- Closes the open end of a battery bay in a mobile robot. It presses two batteries forward against a foam cushion, and a dealer takes it out to change them.
- Datum: the batteries' rear faces, on the base plate's top and on the centre line, with the cushion squeezed as it should be.
- The batteries are 196 mm across together, 95 mm high, and vary by 1 mm in length.
- Base plate: 4 mm steel with two M4 threads, 45 mm to each side and 22 mm behind the datum. It ends 35.5 mm behind the datum.
- Cable plugs hang behind the batteries, down to 86 mm above the plate.
- Load: 800 N backward if the robot falls on its back. The batteries weigh 80 N together, and the blow is taken as ten times that.
- Tools reach it from behind and above.
- Yearly need: 100.

An angle is enough: an upright face for the batteries and a foot for the screws. It is laser-cut from 3 mm steel, folded once and powder coated.

- The upright stands 3 mm behind the batteries. That leaves room for two foam pads, 4 mm thick when free, which take up the 1 mm scatter.
- At 130 mm wide it bears on both batteries. At 36 mm high it stays 50 mm under the cable plugs.
- The foot reaches 28 mm back from the upright's face and ends 4.5 mm short of the base plate's edge. Two 4.5 mm holes take M4 screws from above, so a hex key frees the bay.
- In a fall, 800 N at pad height, 24 mm up, bends the upright by about 18,000 N mm. Over 195 mm³ that is 92 MPa, and mild steel yields at 235. The screws then share about 800 × 24 / 9 = 2,130 N of pull; each M4 screw of class 8.8 holds about 5,000.

The part in FreeCAD (millimetres):

```python
"""Battery plate. An angle behind the batteries, which presses them against the cushion.

The origin lies on the base plate's top and centre line, 240.5 ahead of the batteries' rear faces; y points backward.
BATTERY_REAR is the upright's front face, 3 behind the batteries.
"""

import math

import FreeCAD as App
import Part
from FreeCAD import Vector

CLEAR = {3: 3.4, 4: 4.5, 5: 5.5, 6: 6.6}  # ISO 273 clearance holes
BATTERY = (151, 98, 95)
BATTERY_Y = 165
SIDE_PAD = (4, 3)
BATTERY_REAR = BATTERY_Y + BATTERY[0] / 2 + SIDE_PAD[1]
PLATE_T = 3
PLATE_W = 130
PLATE_H = 36
PLATE_FOOT = 28
PLATE_SCREWS = [(side * 45, BATTERY_REAR + 19) for side in (1, -1)]


def folded(y, height, foot, t, width):
    """A strip bent to an angle, with an inside radius of one thickness."""
    def at(dy, z):
        return Vector(-width / 2, y + dy, z)

    def bend(radius):
        d = radius * math.sqrt(0.5)
        return Part.Arc(at(2 * t - radius, 2 * t), at(2 * t - d, 2 * t - d), at(2 * t, 2 * t - radius))

    edges = [
        Part.LineSegment(at(0, height), at(0, 2 * t)),
        bend(2 * t),
        Part.LineSegment(at(2 * t, 0), at(foot, 0)),
        Part.LineSegment(at(foot, 0), at(foot, t)),
        Part.LineSegment(at(foot, t), at(2 * t, t)),
        bend(t),
        Part.LineSegment(at(t, 2 * t), at(t, height)),
        Part.LineSegment(at(t, height), at(0, height)),
    ]
    profile = Part.Wire([edge.toShape() for edge in edges])
    return Part.Face(profile).extrude(Vector(width, 0, 0))


t = PLATE_T
part = folded(BATTERY_REAR, PLATE_H, PLATE_FOOT, t, PLATE_W)
for x, y in PLATE_SCREWS:
    part = part.cut(Part.makeCylinder(CLEAR[4] / 2, t + 2, Vector(x, y, -1)))

result = part
Part.show(result)
```
